A battery module shows its charge by five bars and a round status lamp. The LEDs sit on a board well behind the front cover, and this part brings their light to the window. It is also the second barrier against rain if the window's bond leaks.

Datum: the window's middle, y up, and the rear face of the cover's 1.2 mm steel; in mm.

- Slot in the steel: 8 wide, y = -27 to 49. The window lies on the steel's front face and must not be pushed off.
- Bars, 4.5 wide and 9 high, at y = 43, 30, 17, 4 and -9; status lamp, 6 across, at y = -22.
- One LED behind the centre of each. The board's face is 16 behind the steel; leave 2 free for the LEDs.
- Board posts, 6.5 across at the foot: x = ±14, y = -24 and 40.
- The button's nut reaches up to y = -33.9.
- 10,000 a year.

Six separate light pipes would mean six parts to place and seal, so I join them on one plate. Clear polycarbonate, injection moulded in a polished tool, gives the pipes and the lamp shapes in one shot.

The plate is 18 x 88 x 1.5 mm. It overlaps the slot by 5 mm at the sides and 6 at the ends, which is the land for a sealing adhesive. It also clears the post feet by 1.75 mm and the button's nut by 0.9.

In front, the five bars and the round lamp rise 1.1 mm into the 1.2 mm steel, so they end 0.1 mm short of the window and cannot lift it. Behind, a pipe 12.5 mm long runs to each LED. With the plate that makes 14 mm, and 2 mm stay free above the board. The pipes taper from 3 to about 2.6 mm, a draft of 1 degree, so they leave the tool.

Some light will spread through the common plate into neighbouring bars; that has to be tried behind the real window.

The part in build123d (millimetres):

```python
"""Light guide. Its plate is bonded behind the lamp slot; the tips end just behind the window."""

import math
from build123d import *

COVER_T = 1.2
LAMP_W, LAMP_H, LAMP_R, LAMP_GAP = 4.5, 9, 1, 0.1
LAMP_PITCH, LAMP_TOP, LAMP_COUNT = 13, 43, 5
LAMPS = [(0, LAMP_TOP - k * LAMP_PITCH) for k in range(LAMP_COUNT)]  # from the window's middle
STATUS_AT, STATUS_D = (0, LAMP_TOP - LAMP_COUNT * LAMP_PITCH), 6
GUIDE_W, GUIDE_H, GUIDE_T, GUIDE_R, GUIDE_Y, PIPE_D, PIPE_L = 18, 88, 1.5, 3, 11, 3, 12.5
DRAFT = 1
DOWN = (Align.CENTER, Align.CENTER, Align.MAX)


def drafted(radius, length, angle=DRAFT):
    """The radius at the far end of a moulded pin or hole."""
    return radius - length * math.tan(math.radians(angle))


with BuildPart() as guide:
    with BuildSketch():
        with Locations((0, GUIDE_Y)):
            RectangleRounded(GUIDE_W, GUIDE_H, GUIDE_R)
    extrude(amount=-GUIDE_T)
    with BuildSketch():
        with Locations(*LAMPS):
            RectangleRounded(LAMP_W, LAMP_H, LAMP_R)
        with Locations(STATUS_AT):
            Circle(STATUS_D / 2)
    extrude(amount=COVER_T - LAMP_GAP, taper=DRAFT)
    with Locations(*[(x, y, -GUIDE_T) for x, y in (*LAMPS, STATUS_AT)]):  # pipes down to the LEDs
        Cone(drafted(PIPE_D / 2, PIPE_L), PIPE_D / 2, PIPE_L, align=DOWN)

result = guide.part
```
